Between a spraying drone's folding joint and its motor pod runs a straight arm.

Positions along the arm, from the joint's face:

- The joint's sleeve, bored 40.1 mm, holds it from 3 to 61 mm. An M3 bolt crosses it upright at 54.5.
- The pod clamps it in a 40 mm seat from 181 to 243 mm, with a stop at each end of the arm's length.
- Three M3 screws reach into its top at 189, 205 and 221 mm. They keep the rotor upright.
- The rotor's axis stands at 295 mm and lifts with up to 147 N.
- Two 4.5 mm leads and one of 3 mm run inside, with a loose coil of spare length.
- Spray, rinse water and sun.
- Every gram costs flight time. 8,000 a year.

The seats fix 40 mm outside and 240 mm of length, which leaves wall and material open. Drawn 6061-T6 tube with a 1 mm wall needs only sawing and drilling, weighs about 79 g, and leaves a 38 mm bore for the coiled leads.

Where the arm leaves the joint's sleeve, 147 N × 234 mm = 34 N·m over 1,165 mm³ gives 30 MPa. The weakest section lies just inside, at the cross bolt, where two 3.4 mm holes sit in the most stressed fibres. There the net stress is 34 MPa, and about 100 at the holes' edges, well below a yield of about 275.

The three holes on top are 3.2 mm, close round the tips of the M3 screws, so the pod can't creep round the tube. All holes are drilled in one jig, because the bolt at one end and the screws at the other together decide whether the rotor stands upright. Anodising keeps the spray off the metal.

CAD program (FreeCAD, mm):

```python
"""Outer arm, along z from its end in the joint, which lies 3 mm out from the joint's face; +y is up."""

import FreeCAD as App
import Part
from FreeCAD import Vector

CLEAR = {3: 3.4, 4: 4.5, 5: 5.5}  # clearance holes, ISO 273 medium
WHEELBASE = 1300
ROTOR_R = WHEELBASE / 2
ARM_D, ARM_WALL = 40, 1  # 34 MPa at the cross bolt, at full thrust
HINGE_R = 355  # where an arm parts
OUTER_FROM, OUTER_TO = 358, 598
LIMIT_HOLE = 3.2  # in a tube, for the tip of an M3 screw that clocks and retains it
HINGE_BOLT_X = (-62, 54.5)  # from the joint's face; the second crosses this arm
PEG_X = (-106, -90, -74)


def ring(outside, bore, height):
    return Part.makeCylinder(outside / 2, height).cut(Part.makeCylinder(bore / 2, height))


tube = ring(ARM_D, ARM_D - 2 * ARM_WALL, OUTER_TO - OUTER_FROM)
bolt_z = HINGE_R + HINGE_BOLT_X[1] - OUTER_FROM
tube = tube.cut(Part.makeCylinder(CLEAR[3] / 2, 2 * ARM_D, Vector(0, -ARM_D, bolt_z), Vector(0, 1, 0)))
for x in PEG_X:  # take the pod's peg screws
    start = Vector(0, ARM_D / 4, ROTOR_R + x - OUTER_FROM)
    tube = tube.cut(Part.makeCylinder(LIMIT_HOLE / 2, ARM_D / 2, start, Vector(0, 1, 0)))

result = tube
Part.show(result)
```
